Under this cover, cables leave the middle of a robot's shoulder joint and turn back into the arm. It closes an aluminium link whose flat rim is a circle of 95.5 mm radius round the joint's axis, blending into a tail 140 wide that ends 116 from the axis. The flat itself ends at 115: there a steep face climbs, within 3 mm, to the link's round body, which stands up to 23.5 mm above the rim. The rim has eight M4 threads, from that axis along and across the tail: (106, ±42), (42, ±74), (-28, ±81) and (-77, ±38). A foam gasket 1.5 mm thick lies on the rim and should be squeezed to 1 mm. The cables need 30 mm of free height over the rim in the middle; outside, nothing may stand more than 45 mm above it. Dust, oil mist and an occasional knock are normal, and weight counts because the arm carries it. Yearly need: 600.

A light, rounded shell with screw seats and an even wall suits injection moulding, and 600 a year over several years carry a simple tool. PC-ABS takes knocks and paint.

The outline stays 2.5 mm inside the link's edge, which leaves 1.5 mm to the foot of the steep face behind the tail. The dome is 39 mm high with a wall of 2.5 mm, so 37.5 mm is free over the rim and the top stands 40 mm above it. Its sides lean inward from the rim, so it leaves the mould.

Each screw sits in a notch, on a seat 3.2 mm thick. The notches are open upward and outward and widen by 2° a side, so the tool needs no slides. Inside, 2.15 mm walls wrap the notches, with 1.25 mm fillets where they meet the shell.

A 1 mm foot round each screw, and one at the tail, stand on the metal. They set the foam's squeeze, as long as the screws are tightened to 0.5 N m and no more. That puts about 625 N on each foot's 24 mm², or 26 MPa. The 3 N m that is usual for M4 in metal would put on some 160 MPa and crush the PC-ABS, which yields near 55.

The model, in FreeCAD:

```python
"""Shoulder cover. z is the joint's axis, and x runs along the tail. z = 0 is the shell's edge, 1 mm above the link's rim; the feet reach down to the rim at z = -1."""

import math
import FreeCAD as App
import Part
from FreeCAD import Vector

CLEAR = 4.5  # M4
HEAD = 7
COVER_INSET, COVER_WALL, COVER_SEAT, COVER_DRAFT = 2.5, 2.5, 3.2, 2
BOSS_FILLET = COVER_WALL / 2  # inside, round the screws' bosses
GASKET_GAP = 1
COVER_FOOT = 1.3
TAIL_FOOT = (1.1, 12)

# outlines: radius, half, length, blend, corner
PADDLE = (95.5, 70, 116, 60, 22)
CROWN = (30, 28, 40, 10, 24)
DOME = 39  # the cover's height
FULLNESS = 2
SCREWS = ((106, 42), (42, 74), (-28, 81), (-77, 38))  # (x, y) of the cover's screws on one side
SCREW_PLACES = sorted((x, s * y) for x, y in SCREWS for s in (1, -1))


def inset(outline, by):
    radius, half, length, blend, corner = outline
    return radius - by, half - by, length - by, blend + by, max(corner - by, 3)


def keyhole(outline, z=0.0):
    """The outline of a paddle or cover: a circle that blends into a straight tail."""
    radius, half, length, blend, corner = outline
    neck = math.sqrt((radius + blend) ** 2 - (half + blend) ** 2)
    x, y = neck * radius / (radius + blend), (half + blend) * radius / (radius + blend)
    turn = math.asin(neck / (radius + blend)) / 2
    blend_x, blend_y = neck - blend * math.sin(turn), half + blend - blend * math.cos(turn)
    cut = corner * (1 - math.sqrt(0.5))

    def line(*points):
        return Part.LineSegment(*(Vector(u, v, z) for u, v in points)).toShape()

    def arc(*points):
        return Part.Arc(*(Vector(u, v, z) for u, v in points)).toShape()

    return Part.Wire([
        arc((x, y), (-radius, 0), (x, -y)),
        arc((x, -y), (blend_x, -blend_y), (neck, -half)),
        line((neck, -half), (length - corner, -half)),
        arc((length - corner, -half), (length - cut, cut - half), (length, corner - half)),
        line((length, corner - half), (length, half - corner)),
        arc((length, half - corner), (length - cut, half - cut), (length - corner, half)),
        line((length - corner, half), (neck, half)),
        arc((neck, half), (blend_x, blend_y), (x, y)),
    ])


def dome(wall=0.0):
    """A cover's outside, or with a wall its inside, lofted through contours from the rim to the crown."""
    rim, height, contours = inset(PADDLE, COVER_INSET + wall), DOME - wall, []
    for angle in map(math.radians, (0, 12, 26, 40, 54, 68, 80, 90)):
        reach = (math.cos(angle) ** FULLNESS + math.sin(angle) ** FULLNESS) ** (-1 / FULLNESS)
        inward, upward = 1 - reach * math.cos(angle), reach * math.sin(angle)
        inward, upward = 0.97 * inward + 0.03 * upward, 0.94 * upward + 0.06 * inward  # draft at the rim, a slight fall at the crown
        contours.append(keyhole([a + (b - a) * inward for a, b in zip(rim, CROWN)], height * upward))
    return Part.makeLoft(contours, True, False, False, 8)


def slot(r, z, length=20):
    """A slot that runs along x from the origin."""
    return Part.Wire([
        Part.Arc(Vector(0, r, z), Vector(-r, 0, z), Vector(0, -r, z)).toShape(),
        Part.LineSegment(Vector(0, -r, z), Vector(length, -r, z)).toShape(),
        Part.Arc(Vector(length, -r, z), Vector(length + r, 0, z), Vector(length, r, z)).toShape(),
        Part.LineSegment(Vector(length, r, z), Vector(0, r, z)).toShape(),
    ])


def notches(grow, z):
    """The pockets in a cover's rim that the screws sit in, each open to the outside."""
    rim, width, height = keyhole(PADDLE), HEAD + 2 + 2 * grow, DOME + 2
    draft = height * math.tan(math.radians(COVER_DRAFT))
    pocket = Part.makeLoft([slot(width / 2, z), slot(width / 2 + draft, z + height)], True, True)
    pockets = []
    for x, y in SCREW_PLACES:
        way = rim.distToShape(Part.Vertex(x, y, 0))[1][0][0] - Vector(x, y, 0)
        angle = math.degrees(math.atan2(way.y, way.x))
        pockets.append(pocket.rotated(Vector(0, 0, 0), Vector(0, 0, 1), angle).translated(Vector(x, y, 0)))
    return pockets


def cover_inside():
    body = dome(COVER_WALL).cut(notches(2, -1))
    # the edges where the pockets' sides meet the dome
    skin = [e for f in body.Faces if isinstance(f.Surface, Part.BSplineSurface) for e in f.Edges]
    sides = [f for f in body.Faces if not isinstance(f.Surface, Part.BSplineSurface) and f.BoundBox.ZLength > 1]
    edges = [e for f in sides for e in f.Edges if any(e.isSame(s) for s in skin)]
    return body.makeFillet(BOSS_FILLET, edges)


def cover_feet():
    """A foot round each screw, and one at the edge of the tail."""
    feet = [Part.makeCylinder(CLEAR / 2 + COVER_FOOT, GASKET_GAP, Vector(x, y, -GASKET_GAP)) for x, y in SCREW_PLACES]
    depth, width = TAIL_FOOT
    feet.append(Part.makeBox(depth, width, GASKET_GAP, Vector(PADDLE[2] - COVER_INSET - depth, -width / 2, -GASKET_GAP)))
    return feet


cover = dome().cut(notches(0, COVER_SEAT))
cover = cover.cut(cover_inside())
cover = cover.fuse(cover_feet())
cover = cover.cut([Part.makeCylinder(CLEAR / 2, GASKET_GAP + COVER_SEAT, Vector(x, y, -GASKET_GAP)) for x, y in SCREW_PLACES])

result = cover
Part.show(result)
```
